Roller chain stretches. This part carries a conveyor chain's idler on the flank of an aluminium beam, and slides along it to tension the chain.

Origin: the idler's axis with a new chain. x points outward, z up.
- Beam: T-slots for M8 nuts at z = −32 and +38. The upper slot ends at x = −62, where the beam is cut open. The beam ends at x = 103; its top is at z = 66.
- Idler pin: held by one M12 bolt through this part. The chain runs 35 mm from the face that lies on the beam.
- A jack screw pushes outward at z = 13, from a fixed block whose face is at x = −414.
- Travel: 20 mm outward.
- Loads at the idler: 5.1 kN of chain pull inward, and 3.2 kN down as a pallet leaves.
- After setting, it must not creep. 400 a year.

A flat plate can slide on the beam's flank, take the jack screw on its end and hold the pin, so I laser-cut it from 15 mm S235. It starts 2 mm from the jack's block and ends at the beam's end, 515 mm long and 112 high.

Four slots, 32 × 10.6 mm, give the 20 mm of travel. One lies on the upper T-slot near the jack. The other three use the lower one; two of them sit just outside the idler, where the load is and the upper one is cut away. Flange bolts clamp the plate, and the jack screw stays against it, so the chain cannot pull it back.

The pull acts 42.5 mm from the plate's middle: 5100 × 42.5 = 217 N m. Across the 13.5 mm pin hole, 98.5 × 15² / 6 = 3,690 mm³ remain, which gives 59 MPa.

The part in build123d (millimetres):

```python
"""Take-up plate. Here the idler's axis lies at x = 641.9, z = 722, and y = 0 is the middle of the plate's thickness."""

import math
from build123d import *

PITCH = 19.05
TEETH = 23
LINKS = 160
SPROCKET_X, CHAIN_SPAN = 663, (LINKS - TEETH) * PITCH / 2
IDLER_X, TAKE_UP = CHAIN_SPAN - SPROCKET_X, 20  # with a new chain; the take-up is worth one pair of links
SHAFT_Z = 722
DECK_PLATE_T = 15
TAKE_UP_X, TAKE_UP_Z, TAKE_UP_BOLTS = (230, 745), (674, 786), [(270, 760), (430, 690), (672, 690), (716, 690)]


def outline(*corners):
    """A face through corners (u, v) or (u, v, radius)."""
    points, ends = [Vector(c[0], c[1]) for c in corners], []
    for k, (corner, p) in enumerate(zip(corners, points)):
        a, b = (points[k - 1] - p).normalized(), (points[(k + 1) % len(points)] - p).normalized()
        r, half = corner[2] if len(corner) > 2 else 0, math.radians(a.get_angle(b)) / 2
        ends.append((p + a * r / math.tan(half), p + (a + b).normalized() * (r / math.sin(half) - r), p + b * r / math.tan(half)) if r else (p,))
    edges = []
    for this, following in zip(ends, ends[1:] + ends[:1]):
        if len(this) == 3:
            edges.append(Edge.make_three_point_arc(*this))
        if (following[0] - this[-1]).length > 1e-6:
            edges.append(Edge.make_line(this[-1], following[0]))
    face = Face(Wire(edges))
    return face if face.normal_at().Z > 0 else -face


def across(axis, a, b):
    """The sketch plane from which an extrusion of b - a fills a to b along the axis."""
    return {"X": Plane.YZ.offset(a), "Y": Plane.XZ.offset(-b), "Z": Plane.XY.offset(a)}[axis]


def prism(axis, a, b, face, mode=Mode.ADD):
    plane = across(axis, a, b)
    extrude(plane * face, amount=b - a, dir=plane.z_dir, mode=mode)


def bosses(axis, a, b, d, spots=((0, 0),), mode=Mode.ADD):
    with BuildSketch(mode=Mode.PRIVATE) as sketch:
        with Locations(*spots):
            Circle(d / 2)
    prism(axis, a, b, sketch.sketch, mode)


def holes(axis, a, b, d, spots=((0, 0),)):
    bosses(axis, a, b, d, spots, Mode.SUBTRACT)


def slots(axis, a, b, length, width, spots, angle=0, mode=Mode.SUBTRACT):
    with BuildSketch(mode=Mode.PRIVATE) as sketch:
        with Locations(*spots):
            SlotOverall(length, width, rotation=angle)
    prism(axis, a, b, sketch.sketch, mode)


y, (x0, x1), (z0, z1) = (-DECK_PLATE_T / 2, DECK_PLATE_T / 2), TAKE_UP_X, TAKE_UP_Z
with BuildPart() as plate:
    prism("Y", *y, outline((x0, z0, 5), (x1, z0, 5), (x1, z1, 40), (x0, z1, 5)))
    holes("Y", *y, 13.5, [(IDLER_X, SHAFT_Z)])
    slots("Y", *y, TAKE_UP + 12, 10.6, [(x + 1 - TAKE_UP / 2, z) for x, z in TAKE_UP_BOLTS])

result = plate.part
```
